In a sampling valve, one part shuts the outlet in the chamber floor and also seals the moving stem from the liquid. Its upper end is clamped in a 70 mm recess, between a lining whose face is the datum and a cover 2.5 mm above. The seat below is a 10° a side cone, 13.3 mm across at −60 and 8 mm at −75.

A 10 mm steel core, its shoulder at −50.3, works the plug through an M6 tang 15 mm long with a 4.75 mm nose. It lifts 3 mm, for 20,000 samples, and presses down with 535 to 600 N. Packing drag is up to 115 N, and the plug must still reseat at 16 bar. The chamber is 46 mm wide; a 24 mm pipe crosses it and needs 400 mm² free. Liquids are dilute acids and alkalis, 5 to 80 °C, vacuum to 16 bar, 24 on test. Yearly number: 1,000.

Reseating sets the bellows' size. The spring has 535 − 115 = 420 N to spare against 16 bar, which allows 262 mm², an effective diameter of 18.3 mm. I take 23 mm outside and 10.5 mm inside: 16.75 mm effective, and 353 N of lift. The flow keeps 11.5 mm on each side, about 550 mm² over the pipe's height.

PTFE flexes well and resists the liquids. It does not flow like a moulding plastic, so I turn the whole part from sintered rod, with no joint between bellows and plug. Nine folds have walls of 1.7 mm, and the grooves are 1 mm wide to admit a blade. Full lift closes each fold by 0.33 mm. The grooves end in radii to ease the roots, whose life is still to be tested.

The bore clears the core by 0.25 mm a side, so the folds can settle on it under pressure. The cone overlaps the seat at both ends. The 2.5 mm flange is its own gasket.

CAD program (FreeCAD, mm):

```python
"""Bellows plug. The origin is on the plug's top face, where the folds begin, 47.3 mm below the lining's face."""

from math import radians, tan
import FreeCAD as App
import Part
from FreeCAD import Vector

FIT = 0.1
BLOCK_H = 64
FLARE = 3
RECESS_D = 70
RECESS_DEPTH = 7
JOINT_Z = BLOCK_H / 2 - RECESS_DEPTH + FLARE
SPIGOT_D = RECESS_D - 2 * FIT
SQUEEZE = 0.8  # both plastic joints are drawn hand-tight; they are torqued and retightened within this gap, before metal meets metal
DISH_DEPTH = 4
OUTLET, SEAT_L, SEAT_ANGLE = 8, 15, 10  # the seat is a long land, on which hot PTFE bears the spring; at full lift it opens a gap of 0.5
PLATE_Z = -BLOCK_H / 2 - SQUEEZE
PLATE_SPIGOT = -JOINT_Z - FLARE - PLATE_Z
DISH_TOP = PLATE_SPIGOT + FLARE
SEAT_TOP = DISH_TOP - DISH_DEPTH
SEAT_END = SEAT_TOP - SEAT_L
SEAT_R = OUTLET / 2 + SEAT_L * tan(radians(SEAT_ANGLE))
BELLOWS_D, BELLOWS_BORE, BELLOWS_FLANGE = 23, 10.5, 2.5  # 16 bar lifts the shut plug with 270 N, half the spring's force
FOLD, FOLD_GAP, FOLD_R, FOLDS = 1.7, 1, 0.25, 9  # the outer grooves end in a half round, the inner ones in two radii
TIP_L, CONE_OVER, BRIM_T, CUFF = 6, 1.5, 2.5, 0.4
TANG_D = 6
TANG_DRILL = 5
CORE_L = 15
CORE_SINK = 3
TAP_OVER, DRILL_OVER = 2, 4  # past the tip of a tang
FOLD_PITCH = 2 * (FOLD + FOLD_GAP)
BELLOWS_H = FOLDS * FOLD_PITCH - FOLD + CUFF
PLUG_Z = JOINT_Z - BELLOWS_H


def point(d):
    """Height of a 118 degree drill point."""
    return d / 2 / tan(radians(59))


def seat_radius(z):
    """Radius of the plug's cone, z above the plug's top face."""
    return SEAT_R + (z + PLUG_Z - PLATE_Z - SEAT_TOP) * tan(radians(SEAT_ANGLE))


PLUG_TIP, CONE_TOP = PLATE_Z + SEAT_END - TIP_L - PLUG_Z, PLATE_Z + SEAT_TOP + CONE_OVER - PLUG_Z
PLUG_OUTSIDE = [(seat_radius(PLUG_TIP) - 0.8, PLUG_TIP), (seat_radius(PLUG_TIP + 1), PLUG_TIP + 1), (seat_radius(CONE_TOP), CONE_TOP), (BELLOWS_D / 2, -BRIM_T),
                (BELLOWS_D / 2, BELLOWS_H), (SPIGOT_D / 2, BELLOWS_H), (SPIGOT_D / 2, BELLOWS_H + BELLOWS_FLANGE)]


def tapped(z, length):
    """Section of the blind hole for a tang, from its mouth at z down to the axis."""
    tap, hole = z - length - TAP_OVER, z - length - DRILL_OVER
    return [(TANG_D / 2, z), (TANG_D / 2, tap), (TANG_DRILL / 2, tap), (TANG_DRILL / 2, hole), (0, hole - point(TANG_DRILL))]


root, crown = BELLOWS_BORE / 2 + FOLD, BELLOWS_D / 2 - FOLD
section = [(0, PLUG_TIP), *PLUG_OUTSIDE, (BELLOWS_BORE / 2, BELLOWS_H + BELLOWS_FLANGE), (BELLOWS_BORE / 2, -CORE_SINK), *tapped(-CORE_SINK, CORE_L), (0, PLUG_TIP)]
plug = Part.Face(Part.makePolygon([Vector(r, 0, z) for r, z in section])).revolve(Vector(0, 0, 0), Vector(0, 0, 1), 360)

inner_groove = Part.makeCylinder(crown, FOLD_GAP)
inner_groove = inner_groove.makeFillet(FOLD_R, [edge for edge in inner_groove.Edges if isinstance(edge.Curve, Part.Circle)])
inner_grooves = [inner_groove.translated(Vector(0, 0, fold * FOLD_PITCH)) for fold in range(FOLDS)]

top, bottom = Vector(root + FOLD_GAP / 2, 0, FOLD_GAP), Vector(root + FOLD_GAP / 2, 0, 0)
half_round = Part.Arc(top, Vector(root, 0, FOLD_GAP / 2), bottom).toShape()
sides = Part.makePolygon([bottom, Vector(root + BELLOWS_D / 2, 0, 0), Vector(root + BELLOWS_D / 2, 0, FOLD_GAP), top])
outer_groove = Part.Face(Part.Wire([half_round, *sides.Edges])).revolve(Vector(0, 0, 0), Vector(0, 0, 1), 360)
outer_grooves = [outer_groove.translated(Vector(0, 0, (fold + 0.5) * FOLD_PITCH)) for fold in range(FOLDS)]

result = plug.cut(inner_grooves).cut(outer_grooves)
Part.show(result)
```
